The fuse carrier of a 35 kV, 100 A outdoor cutout needs a top fitting that joins its tube to the upper contact, seats the fuse link, and gives a hook stick an eye at the front, 26 mm inside or more, for a 150 N pull. From the tube's top end and axis, the fitting takes the last 43 mm of the 30 mm tube, which has a groove 1.6 mm deep for 3 mm cross pins 34 mm down; the link's 14 mm sheath drops in from above until its 19 mm button sits 24 mm up, centred under the 19.5 mm vent of a hand-turned M24 x 1.5 cap. Behind, an 8 mm wide sprung jaw spans 67 to 77 mm from the axis, from 10.5 mm below the datum to 9 mm above, and must let go within 5 mm as the carrier sinks. Arc gas reaches about 150 bar in a 17.5 mm bore; make 3,000 a year, for rain and -30 to +40 C.

Contact blade, pull ring, tube socket and link seat meet in one small fitting that carries 100 A. Investment casting in brass makes them one piece, with no joint between link seat and blade. The socket and thread are then machined, and the contact faces silvered.

At the jaw, the blade has an 8 mm thick land, 6 mm high, under a 4 mm web. The jaw grips the land's top 4.5 mm, so a short drop frees it, helped by a 45 degree bevel. The least section is about 86 mm², or 1.2 A/mm².

Gas pushes the fitting off with 15 × 241 = 3.6 kN. Over the 43 mm socket that is under 1 MPa in the bond, and two pins back it up. Bosses of 9 mm keep 3 mm of metal outside their holes.

The 15 mm bore passes the sheath, and a 19.3 mm recess centres the button. A plain 22 mm pilot starts the cap straight. The ring is 29 mm inside.

CAD program (CadQuery, mm):

```python
"""Upper ferrule. z = 0 is its lower end, so the tube's top end is at z = 43; the jaw lies toward -x."""

import math
import cadquery as cq

BLADE_T = 8
LAND_Z, WEB_T = 37, 4  # the upper blade is thin above its land, and is free after 4.5 of fall
TUBE_D = 30
BOND = 0.1
FERRULE_D = 37
UPPER_H = 50
SOCKET = 43
BEAD_D = 39
BEAD_H = 3
PIN_D = 3
PIN_L = 30
UPPER_PIN_Z = 9
RING, RING_RIM, RING_T = ((35, 20, 14.5), (25, 37, 4.5)), 3.5, 7
THREAD_D = 24
SPIGOT_L = 18
SPIGOT_BORE = 15
RELIEF_W = 3
RELIEF_D = 21.6
PILOT_D, PILOT_L, RECESS_D, RECESS_H = 22, 3, 19.3, 1  # the recess centres the button under the vent


def pear(ends, grow=0):
    """Two circles and their common tangents."""
    (*big, r1), (*small, r2) = ends
    way = math.atan2(small[1] - big[1], small[0] - big[0])
    side = math.acos((r1 - r2) / math.hypot(small[0] - big[0], small[1] - big[1]))

    def at(center, radius, angle):
        return (center[0] + radius * math.cos(angle), center[1] + radius * math.sin(angle))

    return (
        cq.Workplane("XZ", origin=(0, RING_T / 2, 0))
        .moveTo(*at(small, r2 + grow, way - side))
        .threePointArc(at(small, r2 + grow, way), at(small, r2 + grow, way + side))
        .lineTo(*at(big, r1 + grow, way + side))
        .threePointArc(at(big, r1 + grow, way + math.pi), at(big, r1 + grow, way - side))
        .close()
    )


def contact_blade():
    blade = (
        cq.Workplane("XZ", origin=(0, BLADE_T / 2, 0))
        .polyline([(-15, 25), (-15, 45.5), (-80, 45.5), (-80, 31), (-54, 31)])
        .close()
        .extrude(BLADE_T)
        .edges("|Z")
        .edges("<X")
        .chamfer(2)
    )
    pocket = (
        cq.Workplane("XZ", origin=(0, BLADE_T / 2 + 2, 0))
        .polyline([(-22, 30), (-22, 43), (-50, 43), (-50, 35)])
        .close()
        .extrude(4)
        .edges("|Y")
        .fillet(2)
        .faces("<Y")
        .edges()
        .fillet(1)
    )
    # the jaw squeezes this bevel out downward
    bevel = (
        cq.Workplane("YZ", origin=(-55, 0, 0))
        .polyline([(BLADE_T / 2, LAND_Z), (BLADE_T / 2, UPPER_H), (WEB_T / 2, UPPER_H), (WEB_T / 2, LAND_Z + 2)])
        .close()
        .extrude(-TUBE_D)
    )
    return blade.cut(pocket).cut(pocket.mirror("XZ")).cut(bevel).cut(bevel.mirror("XZ"))


def upper_ferrule_body():
    body = cq.Workplane("XY").circle(FERRULE_D / 2).extrude(UPPER_H).faces(">Z").edges().fillet(2.5)
    bead = cq.Workplane("XY").circle(BEAD_D / 2).extrude(BEAD_H).edges("%CIRCLE").chamfer(0.7)
    ring = (
        pear(RING, RING_RIM)
        .extrude(RING_T)
        .cut(pear(RING).extrude(RING_T))
        .edges("not |Y")
        .fillet(1.2)
    )
    bosses = (
        cq.Workplane("XZ", origin=(0, PIN_L / 2, UPPER_PIN_Z))
        .rarray(TUBE_D, 1, 2, 1)
        .circle(4.5)
        .extrude(PIN_L)
    )
    return body.union(bead).union(contact_blade()).union(ring).union(bosses)


pin_holes = (
    cq.Workplane("XZ", origin=(0, TUBE_D, UPPER_PIN_Z))
    .rarray(TUBE_D, 1, 2, 1)
    .circle(PIN_D / 2)
    .extrude(2 * TUBE_D)
)
relief = cq.Workplane("XY", origin=(0, 0, UPPER_H)).circle(RELIEF_D / 2).extrude(RELIEF_W)
thread = (
    cq.Workplane("XY", origin=(0, 0, UPPER_H + RELIEF_W))
    .circle(THREAD_D / 2)
    .extrude(SPIGOT_L - RELIEF_W - PILOT_L)
    .faces(">Z")
    .edges()
    .chamfer((THREAD_D - PILOT_D) / 2)
)
pilot = cq.Workplane("XY", origin=(0, 0, UPPER_H + SPIGOT_L - PILOT_L)).circle(PILOT_D / 2).extrude(PILOT_L)
socket = cq.Workplane("XY").circle(TUBE_D / 2 + BOND).extrude(SOCKET)

result = (
    upper_ferrule_body()
    .cut(pin_holes)
    .union(relief)
    .union(thread)
    .union(pilot)
    .faces(">Z")
    .workplane(origin=(0, 0, UPPER_H + SPIGOT_L))
    .cboreHole(SPIGOT_BORE, RECESS_D, RECESS_H)
    .cut(socket)
)
```
